Valves, a vacuum ejector and the end of an energy chain ride on the front of the robot's vertical arm. They need a common carrier.

Datum: the middle of the arm's 80 mm wide front face, at the lowest of three M5 threads; the others are 125 and 262 mm higher. The valve block (102 × 110 mm) is centred 200 mm up, with M4 threads at (46, 235) and (−46, 165). The ejector (16 × 90 mm) has M4 threads at x = −44, 35 and 105 mm up. Both are screwed on from behind. The chain, 80 mm wide, runs behind the carrier, centred at x = 98; its end has holes at x = 76 and 120, 182 and 212 mm up. Its cables must get through to the front. A cover over the valves is screwed on from behind at (±58, 25), (−58, 240) and (58, 145). The arm accelerates at 20 m/s². 300 a year.

A single sheet can carry all three, so I use 3 mm aluminium, laser cut with one bend. It is screwed to the arm at its three threads and overhangs on both sides.

That overhang is what makes the rear screws possible. At x = ±46 and −44 their heads just pass the arm's sides at ±40.

The left part ends 270 mm up, above the valves. On the right the sheet continues to 383 mm. Its right edge is bent back into a lip 71 mm deep. The lip's inner face stands 2 mm beside the chain, guards it, and stiffens the long free edge. Its upper corner is rounded at 36 mm. Four 4.5 mm holes are also cut in the lip.

A slot 14 × 90 mm beside the arm leads cables and hose from the chain through to the valves. Nearly all of it lies clear of the arm's side. All holes are plain clearance holes, so no tapping is needed. Powder coated against oil mist.

The model, in OpenSCAD:

```openscad
// Valve plate. Carries the valves and the Y chain's moving end. Its own y is up, with the arm's lowest thread at x = 0, y = 760, and z = 0 lies on the arm's front face.

$fn = 96;
eps = 0.01;

CLEAR_4 = 4.5;
CLEAR_5 = 5.5;
VALVE_T = 3;
VALVE_Z = [742, 1030];
VALVE_MAST = [35, 1143];
VALVE_HALF = 66;
VALVE_RIGHT = 143;
VALVE_LIP = 68;
VALVE_PLATE_SCREWS = [760, 885, 1022];
VALVE_LIP_HOLES = [[11, 838], [38, 809], [11, 793], [38, 764]];
VALVE_COVER_SCREWS = [[-58, 785], [-58, 1000], [58, 785], [58, 905]];
VALVES_AT = [0, 960];
EJECTORS_AT = [-44, 830];
VALVE_SCREW = [46, 35];
Y_CHAIN_PITCH = 47;
Y_CHAIN_LINKS = 8;
CHAIN_HOLES = [-5, 25];
CHAIN_GAUGE = 44;
Y_LOOP_Z = 1323;
Y_LANE = 98;

Y_CHAIN_HOLES = [for (h = CHAIN_HOLES, s = [-1, 1])
    [Y_LANE + s * CHAIN_GAUGE / 2, Y_LOOP_Z - Y_CHAIN_LINKS * Y_CHAIN_PITCH + h]];

t = VALVE_T;
low = VALVE_Z[0];
high = VALVE_Z[1];
mast = VALVE_MAST[0];
top = VALVE_MAST[1];
edge = VALVE_RIGHT - 2 * t;

function unit(v) = v / norm(v);
function arc(r, from, sweep, steps = $fn / 4) =
    [for (k = [0 : steps]) r * [cos(from + sweep * k / steps), sin(from + sweep * k / steps)]];

// The arc of radius r that rounds the corner a-b-c.
function bend_points(a, b, c, r) =
    let (
        u = unit(a - b),
        v = unit(c - b),
        half = acos(u * v) / 2,
        centre = b + unit(u + v) * r / sin(half),
        start = b + u * r / tan(half) - centre,
        turn = u[0] * v[1] - u[1] * v[0] < 0 ? 1 : -1
    )
    [for (p = arc(r, atan2(start[1], start[0]), turn * (180 - 2 * half))) centre + p];

// A face through the corners [x, y] or [x, y, radius].
module outline(points) {
    n = len(points);
    spots = [for (p = points) [p[0], p[1]]];
    polygon([for (k = [0 : n - 1])
        each len(points[k]) > 2
            ? bend_points(spots[(k + n - 1) % n], spots[k], spots[(k + 1) % n], points[k][2])
            : [spots[k]]]);
}

// A rectangle between those edges, with corners of radius r.
module pad(x0, x1, y0, y1, r) {
    outline([[x0, y0, r], [x1, y0, r], [x1, y1, r], [x0, y1, r]]);
}

module holes(spots, d) {
    for (p = spots) translate(p) circle(d = d);
}

module sheet() {
    linear_extrude(t) difference() {
        outline([[-VALVE_HALF, low, 2], [-VALVE_HALF, high, 2], [mast, high, 3],
                 [mast, top, 3], [edge, top], [edge, low]]);
        pad(38, 52, 800, 890, 6); // cable way
        holes([for (z = VALVE_PLATE_SCREWS) [0, z]], CLEAR_5);
        holes(Y_CHAIN_HOLES, CLEAR_5);
        holes(VALVE_COVER_SCREWS, CLEAR_4);
        holes([for (s = [-1, 1]) VALVES_AT + s * VALVE_SCREW], CLEAR_4);
        holes([for (s = [-1, 1]) EJECTORS_AT + [0, s * VALVE_SCREW[1]]], CLEAR_4);
    }
}

// Quarter turn between sheet and lip, with an inside radius of t.
module bend() {
    translate([edge, top, -t]) rotate([90, 0, 0]) linear_extrude(top - low)
        polygon(concat(
            [[-eps, 2 * t]], arc(2 * t, 90, -90), [[2 * t, -eps]],
            [[t, -eps]], arc(t, 0, 90), [[-eps, t]]
        ));
}

module lip() {
    translate([edge + t, top, -t]) rotate([-90, 0, -90]) linear_extrude(t) difference() {
        outline([[0, 0], [top - low, 0], [top - low, VALVE_LIP, 2], [0, VALVE_LIP, 36]]);
        holes([for (p = VALVE_LIP_HOLES) [top - p[1], p[0]]], CLEAR_4);
    }
}

union() {
    sheet();
    bend();
    lip();
}
```
